A robot's front caster hangs on a welded rocker that swings 2.6 degrees either way. Two upright side plates carry the caster. This is the one away from the drive wheel.

From the pivot axis, forward and up:
- The pivot is a steel tube of 38 mm outside diameter that passes through the plate.
- The caster's swivel axis is 445 mm forward. Its steel seat is 12 mm thick, with its underside 10 mm up, and meets the plate's inner face from 389 to 501 mm forward.
- The turning caster wheels reach up to 30 mm below the pivot, within 73 mm of the swivel axis.
- The frame leaves 52 mm above the pivot as far as 368 mm forward, 76 mm beyond that, and 15 mm for the plate's thickness.
- The wheel motor begins 160 mm behind the pivot.

The caster pushes up on this plate with 1 kN, or 2 kN in a shock. Needed: 400 a year.

The plate is a lever that bends most at the pivot, so I make it deepest there. Laser-cut S355 suits 400 a year and welds to tube and seat.

It is 12 mm thick. Near the pivot it is up to 66 mm deep, and it tapers to 40 mm at the caster. Through the tube hole 61 mm remain, less the hole itself, with a section modulus of about 5100 mm³. The moment of 1000 x 445 = 445 N m gives 87 MPa there, and 174 MPa in a shock.

At the caster the lower edge is 8 mm below the pivot, which keeps it 22 mm above the turning wheels. The top edge is straight, 32 mm above the pivot. That leaves 20 mm under the low part of the frame, where the swing needs 17 mm.

The plate ends 40 mm behind the pivot, well short of the motor. The 38.4 mm hole lets the tube slide through for welding.

CAD program (CadQuery, mm):

```python
"""Rocker cheek, seen from the side: x runs along the robot from the drive wheel's axle, forward is -x, and y is the height above the floor. The pivot is at (-220, 110)."""

import cadquery as cq

THICK = 12
ROCKER_Y = -220
ROCKER_Z = 110
ROCKER_TOP = 142
CASTER_Y = 665
CASTER_H = 120
TUBE_D = 38

tail = [(ROCKER_Y + 40, ROCKER_TOP), (ROCKER_Y + 40, 86)]

result = (
    cq.Workplane("XY")
    .polyline([
        *tail,
        (ROCKER_Y - 40, 76),
        (-560, CASTER_H - 18),
        (-CASTER_Y - 62, CASTER_H - 18),
        (-CASTER_Y - 62, ROCKER_TOP),
    ])
    .close()
    .extrude(THICK)
    .edges("|Z")
    .fillet(12)
    .faces(">Z")
    .workplane(origin=(ROCKER_Y, ROCKER_Z, THICK))
    .hole(TUBE_D + 0.4)
)
```
